This part shuts in the live lead behind a ceiling lamp on a disinfection robot; there are two lamps, so 40 are needed a year. The datum is the middle of the lamp trough's rear face, at its underside. That face is a gable of 1.5 mm aluminium, 54 mm wide and 35 mm high. The lead leaves it 19 mm up and turns down 8 mm behind it, into a rubber bush with an 11 mm flange. The bush sits in the robot's plastic head, on which the trough lies. The head is flush with the trough's underside to 2 mm behind the face; from there it falls away at 10 degrees, to 2 mm lower at 14 mm and, over its rounded rear edge, 4 mm lower at 17 mm. On the trough's inner side sits a lamp holder that takes two 2.9 mm tapping screws from behind, 18 mm either side of the lead and up to 9 mm deep. The cowl must be fitted to the trough on the bench, before the lamp goes onto the robot. It is exposed to 254 nm light and wiped with disinfectant.

The holder's two screws already come through the trough's rear face, so I let them hold the cowl too. It needs no fastening of its own and goes on at the bench.

It is a block with the trough's gable outline, 17 mm long, printed in ASA on its underside. A 12 mm wide room runs 14 mm in from the trough's side, which takes the bush's flange from 2.5 to 13.5 mm behind the face and leaves a 3 mm back wall. The roof over it is pitched at 45 degrees, so it needs no support.

The screws pass 3.4 mm holes. From behind, 6.5 mm counterbores bring their heads down to a seat 6.5 mm from the trough. A 16 mm screw then crosses 6.5 mm of plastic and 1.5 mm of sheet, and has 8 mm left for the holder. With the heads on the outer face, that screw wouldn't get through the block.

A flat underside wouldn't shut the lead in. It would leave a gap over the falling head, 2 mm at the inside of the back wall and 4 mm at its outer edge, and disinfectant could get in there. So the underside slopes down at 10 degrees from 2 mm behind the trough, which brings it 2.6 mm lower at the back. That closes the gap at the inside of the back wall; the 1.4 mm left at the outer edge, over the head's rounding, lies outside the lead's room. The cowl is printed on that slope. The 2 mm before it then hang at most 0.35 mm over the print bed, and need no support.

The model, in CadQuery:

```python
"""Rear cowl. Shuts in the lead behind a head lamp. The holder's two screws pass through it."""

import cadquery as cq

CLEAR = {3: 3.4, 4: 4.5, 5: 5.5, 6: 6.6, 8: 9}             # ISO 273 medium
SIDES = (-1, 1)
G13_HOLDER = (28, 18)
TROUGH_W = 54
TROUGH_AXIS = 19
TROUGH_END_H = 35
REAR_COWL_L, REAR_COWL_SEAT, COWL_WAY = 17, 6.5, 12
REAR_COWL_FLAT, REAR_COWL_FALL = 2, 2.6                    # the underside is level so far from the trough, then falls so much with the head


def end_outline(half, height):
    """The gable of a trough's end and of its cowl."""
    return [(-half, 0), (half, 0), (half, height * 0.66), (half * 0.3, height), (-half * 0.3, height), (-half, height * 0.66)]


def lead_way(eaves):
    """The room for a lead inside a cowl, with a roof that prints without support."""
    half = COWL_WAY / 2
    return [(-half, -REAR_COWL_FALL), (half, -REAR_COWL_FALL), (half, eaves), (0, eaves + half), (-half, eaves)]


screws = [(TROUGH_AXIS, s * G13_HOLDER[1]) for s in SIDES]  # (z, x), as seen on the ZX plane
gap_filler = (                                             # fills the gap over the falling head
    cq.Workplane("YZ")
    .polyline([(REAR_COWL_FLAT, 0), (REAR_COWL_L, -REAR_COWL_FALL), (REAR_COWL_L, 0)])
    .close()
    .extrude(TROUGH_W / 2, both=True)
)
way = cq.Workplane("XZ").polyline(lead_way(TROUGH_AXIS + 2)).close().extrude(3 - REAR_COWL_L)

cowl = (
    cq.Workplane("XZ")
    .polyline(end_outline(TROUGH_W / 2, TROUGH_END_H))
    .close()
    .extrude(-REAR_COWL_L)
    .union(gap_filler)
    .cut(way)
    .copyWorkplane(cq.Workplane("ZX", origin=(0, REAR_COWL_L, 0)))
    .pushPoints(screws)
    .cboreHole(CLEAR[3], 6.5, REAR_COWL_L - REAR_COWL_SEAT)
)

result = cowl
```
